A pallet shuttle's battery is lowered by hand into a steel well. One pad on the middle of each wall steers it in and keeps it from knocking about.

- Well: 280 x 370 mm inside, walls 169 high above its floor and at least 8 thick; they may be drilled and tapped.
- Battery case: 267 x 356 mm, painted steel, about 25 kg. Seated, its underside is 15 mm above the floor.
- Play left to the seated case: 1 to 2.5 mm a side.
- The case comes down through the top cover's opening, 271 x 365 mm, so it may arrive 2 mm off centre across and 4.5 mm along.
- On the case's two short ends, screw heads stand 2.2 mm out, starting 34 mm from the middle. They must pass the pad.
- Pins under the case take the braking load; if they fail, a pad must bear about 75 N.
- The paint must survive daily changes, without grease.
- 1,200 pads a year.

The case slides down the pad every day, so I want a plastic that is slippery when dry and softer than paint: acetal. A plain block sawn from 5 mm strip needs no mould.

Five millimetres on each wall leaves the case 1.5 mm a side across and 2 mm along. The block is 60 mm wide, so it passes beside the screw heads, which start 34 mm from the middle. Its height is 100 mm.

The top 20 mm is milled to a ramp that falls back by 4 mm. At its tip the pad is only 1 mm thick, which catches a case that comes down 5.5 mm off centre, more than the cover's opening lets through.

Two countersunk M4 screws hold it, 20 and 60 mm from the bottom. Both sit below the ramp, on the full thickness, where the heads lie just under the surface and can't scratch the case.

The part in FreeCAD (millimetres):

```python
"""Well pad."""

import FreeCAD as App
import Part
from FreeCAD import Vector

CLEARANCE = {3: 3.4, 4: 4.5, 5: 5.5, 6: 6.6, 8: 9.0, 10: 11.0}
SUNK_HEAD = 2.24  # head diameters of ISO 10642, in thread diameters
WELL_PAD = (60, 100, 5)
WELL_PAD_LEAD = (4, 20)
WELL_PAD_SCREWS = (20, 60)


def sunk(m, points, along, through):
    sink = SUNK_HEAD * m + 0.1
    tools = []
    for p in points:
        tools.append(Part.makeCylinder(CLEARANCE[m] / 2, through, p, along))
        tools.append(Part.makeCone(sink / 2, 0, sink / 2, p, along))
    return tools


WELL_PAD_HOLES = sunk(4, [Vector(WELL_PAD[2], z, 0) for z in WELL_PAD_SCREWS], Vector(-1, 0, 0), WELL_PAD[2])


def well_pad_section():
    """X out of the wall, Y up; its top is a ramp."""
    (_, height, t), (lead, ramp) = WELL_PAD, WELL_PAD_LEAD
    points = [(0, 0), (t, 0), (t, height - ramp), (t - lead, height), (0, height), (0, 0)]
    return Part.Face(Part.makePolygon([Vector(x, y, -WELL_PAD[0] / 2) for x, y in points]))


block = well_pad_section().extrude(Vector(0, 0, WELL_PAD[0]))
for hole in WELL_PAD_HOLES:
    block = block.cut(hole)

result = block.removeSplitter()
Part.show(result)
```
